A stroke patient's sound right hand wears a light fingerless glove that leads a powered one. This is its back. Datum: x across the hand away from the thumb, z toward the fingers; the hem is at z = 38.
- Sewn to a palm half along both sides. Finished width over the sides: 65 mm at the hem, x = -21 to 44, where the thumb stall makes up all beyond x = -5; 88.5 mm at the finger openings, z = 162. The side lines, drawn on past the thumb to the hem, are 73 mm apart there. The hand in it is 26 mm thick over the cloth.
- Three gussets, 6 mm wide and 24 mm deep, part the fingers at x = -11, 12.5 and 35.
- A thumb stall joins along a line from (-5, 43) to (-19.7, 114), and on outward at z = 114.
- The patient puts it on with little help from the other hand. A tab covering x = -9 to 47 and z = 38 to 86 closes it.
- 3,000 a year.

The hem is 23.5 mm narrower than the knuckles that must pass it, so the back has to open. I cut a slit 8 mm wide up from the hem at x = -1 to 7, where the tab covers it and can draw it shut. The slit ends at the tab's upper edge in a round hole of 27 mm, centred at (5, 96), so that pulling the glove on doesn't load a sharp corner that would tear.

Everything else follows the seams: three round-ended slots for the gussets, and the thumb's corner cut away along the stall's line. The sides roll round the hand at a radius of 13 mm to meet the palm half at mid-thickness.

The shape bends one way only, so it is die-cut flat from 1.5 mm stretch fabric. One stroke makes the outline, slots, slit and hole.

CAD program (CadQuery, mm):

```python
"""Mirror back."""

import math
import cadquery as cq

CLOTH = 1.5
MIRROR_R, MIRROR_Z = 13, (38, 162)
MIRROR_LEFT, MIRROR_RIGHT = (-29, -35), (44, 53.5)  # at the wrist and at the fingers
GUSSET_Z = 114
GUSSET_FOOT = (-5, 43)
SLOT_XS, SLOT_W, SLOT_L = (-11, 12.5, 35), 6, 24
KEYHOLE_AT = (5, 96)
KEYHOLE_D = 27
SLIT_X = (-1, 7)  # from the keyhole to the hem, under the tab


def between(ends, stations, at):
    """The value at a station, on the straight line through two others."""
    return ends[0] + (ends[1] - ends[0]) * (at - stations[0]) / (stations[1] - stations[0])


def rolled_section(plane, left, right, r, t):
    """A flat at y = -r whose sides roll a quarter turn toward +y about y = 0; left and right are taken over the rolls."""
    a, b = left + r, right - r
    inner = r - t
    k = math.sqrt(0.5)
    return (
        plane.moveTo(left, 0)
        .threePointArc((a - r * k, -r * k), (a, -r))
        .lineTo(b, -r)
        .threePointArc((b + r * k, -r * k), (right, 0))
        .lineTo(right - t, 0)
        .threePointArc((b + inner * k, -inner * k), (b, -inner))
        .lineTo(a, -inner)
        .threePointArc((a - inner * k, -inner * k), (left + t, 0))
        .close()
    )


def make_panel(zs, lefts, rights, r, t=CLOTH):
    """A cloth panel along z with rolled sides."""
    wrist = rolled_section(cq.Workplane("XY", origin=(0, 0, zs[0])), lefts[0], rights[0], r, t)
    fingers = rolled_section(wrist.workplane(offset=zs[1] - zs[0]), lefts[1], rights[1], r, t)
    return fingers.loft(ruled=True)


GUSSET_TOP = (between(MIRROR_LEFT, MIRROR_Z, GUSSET_Z) + MIRROR_R, GUSSET_Z)

gusset = (
    cq.Workplane("XZ")
    .polyline([GUSSET_TOP, (-60, GUSSET_Z), (-60, 0), (GUSSET_FOOT[0], 0), GUSSET_FOOT])
    .close()
    .extrude(2 * MIRROR_R, both=True)
)
slots = (
    cq.Workplane("XZ")
    .pushPoints([(x, MIRROR_Z[1]) for x in SLOT_XS])
    .slot2D(2 * SLOT_L, SLOT_W, 90)
    .extrude(2 * MIRROR_R, both=True)
)
keyhole = (
    cq.Workplane("XZ")
    .center(*KEYHOLE_AT)
    .circle(KEYHOLE_D / 2)
    .extrude(2 * MIRROR_R, both=True)
)
slit = (
    cq.Workplane("XZ")
    .center(sum(SLIT_X) / 2, KEYHOLE_AT[1] / 2)
    .rect(SLIT_X[1] - SLIT_X[0], KEYHOLE_AT[1])
    .extrude(2 * MIRROR_R, both=True)
)

result = (
    make_panel(MIRROR_Z, MIRROR_LEFT, MIRROR_RIGHT, MIRROR_R)
    .cut(gusset)
    .cut(slots)
    .cut(keyhole.union(slit))
)
```
